Two rings of outer magnets drive a rod through a tube wall. They sit in an aluminium frame, Ø53.9 and 57.1 mm long, inside a sleeve of 59 mm bore. Design the part between frame and sleeve that closes the magnets' flux path.

Measure from the frame's rear end. The magnet rings are centred at 18 and 41 mm, six blocks each. Eight brake springs stand in the frame at the same two stations. Loose, their tops reach 28.4 mm from the axis; this part must press them in to about the frame's surface as it slides on from the front, rear end first, and then hold 20 N from each. An M5 thumb screw passes through at 29.7 mm, in line with one Ø5.6 spring of each station; the nearest other springs stand 60° away.

Outside the vacuum, in room air, baked at 230 °C. 60 a year.

Flux wants iron, and as much as the room allows. I turn a ring from S235 pipe: Ø58.9 outside, Ø54.1 inside, 57.1 mm long, so both magnet rings are covered. The wall is 2.4 mm. Nickel plating keeps off rust.

The bore has 0.2 mm of play on the frame. At a 230 °C bake aluminium outgrows steel by about 54 × 11.6 × 10⁻⁶ × 210 = 0.13 mm, so the frame does not jam.

The rear end of the bore opens in a cone, from Ø54.1 to Ø57.3 over 6 mm. The loose spring tops reach Ø56.9, so the cone catches them all and presses them in as the ring slides on; no clamp is needed.

The thumb screw gets a Ø7 hole at 29.5 mm. That is midway between the magnet rings, where the ring carries least flux, and it leaves room for the frame's end play. Slid on straight, the hole would pass over the spring at 41 mm, which would jump more than 1 mm into it and catch. So the ring goes on turned by 30°, which keeps the hole clear of every spring, and is turned into line once it is home.

CAD program (build123d, mm):

```python
"""Front yoke."""

from build123d import *

EDGE = 0.3
LOOSE_PLAY = 0.1
END_PLAY = 0.4  # along a stack of several pieces
BAKE_PLAY = 0.2  # at bakeout an aluminium frame outgrows its steel yoke by 0.13
CARRIAGE_X = -394
FRONT_CAP_L = 10.5
FRONT_SLEEVE_L = 63
FRONT_CAP_X = CARRIAGE_X - FRONT_CAP_L
FRONT_SLEEVE_X = FRONT_CAP_X - FRONT_SLEEVE_L
FRONT_RING_XS = (-446, -423)
SLEEVE_BORE = 59
FRAME_SEAT_D = 54
FRAME_D = FRAME_SEAT_D - LOOSE_PLAY
YOKE_D, YOKE_BORE = SLEEVE_BORE - LOOSE_PLAY, FRAME_D + BAKE_PLAY
YOKE_MOUTH_D, YOKE_MOUTH_L = 57.3, 6  # a cone that presses the brake springs in as the front yoke slides on
CAP_SPIGOT_L = 2
SHIELD_T = 1.5
FRONT_FRAME_X = FRONT_SLEEVE_X + CAP_SPIGOT_L + SHIELD_T
FRONT_FRAME_L = FRONT_CAP_X - CAP_SPIGOT_L - END_PLAY - FRONT_FRAME_X
BRAKE_XS, BRAKE_ANGLES = FRONT_RING_XS, (30, 150, 210, 330)
LOCK_X, LOCK_ANGLE = sum(BRAKE_XS) / 2, BRAKE_ANGLES[-1]
YOKE_HOLE_D = 7
UP = (Align.CENTER, Align.CENTER, Align.MIN)


def radial(r, z, angles):
    """Places on a circle, their z pointing outward and their x along the axis."""
    return [Rot(0, 0, a) * Pos(r, 0, z) * Rot(0, 90, 0) for a in angles]


def half_section(*corners):
    """Half the section of a turned piece, from (diameter, z) corners."""
    with BuildSketch(Plane.XZ) as section:
        with BuildLine():
            Polyline([(d / 2, z) for d, z in corners], close=True)
        make_face()
    return section.sketch


def rims(piece, *circles):
    """The round edges of a piece at the given (diameter, z)."""
    return [e for e in piece.edges().filter_by(GeomType.CIRCLE)
            if any(abs(2 * e.radius - d) < 1e-4 and (e.arc_center - Vector(0, 0, z)).length < 1e-4 for d, z in circles)]


with BuildPart() as yoke:
    revolve(half_section((YOKE_MOUTH_D, 0), (YOKE_D, 0), (YOKE_D, FRONT_FRAME_L), (YOKE_BORE, FRONT_FRAME_L), (YOKE_BORE, YOKE_MOUTH_L)), Axis.Z)
    chamfer(rims(yoke, (YOKE_D, 0), (YOKE_D, FRONT_FRAME_L), (YOKE_BORE, FRONT_FRAME_L)), EDGE)
    with Locations(radial(0, LOCK_X - FRONT_FRAME_X, [LOCK_ANGLE])):  # between the magnet rings, where the yoke carries least flux
        Cylinder(YOKE_HOLE_D / 2, YOKE_D, align=UP, mode=Mode.SUBTRACT)

result = yoke.part
```
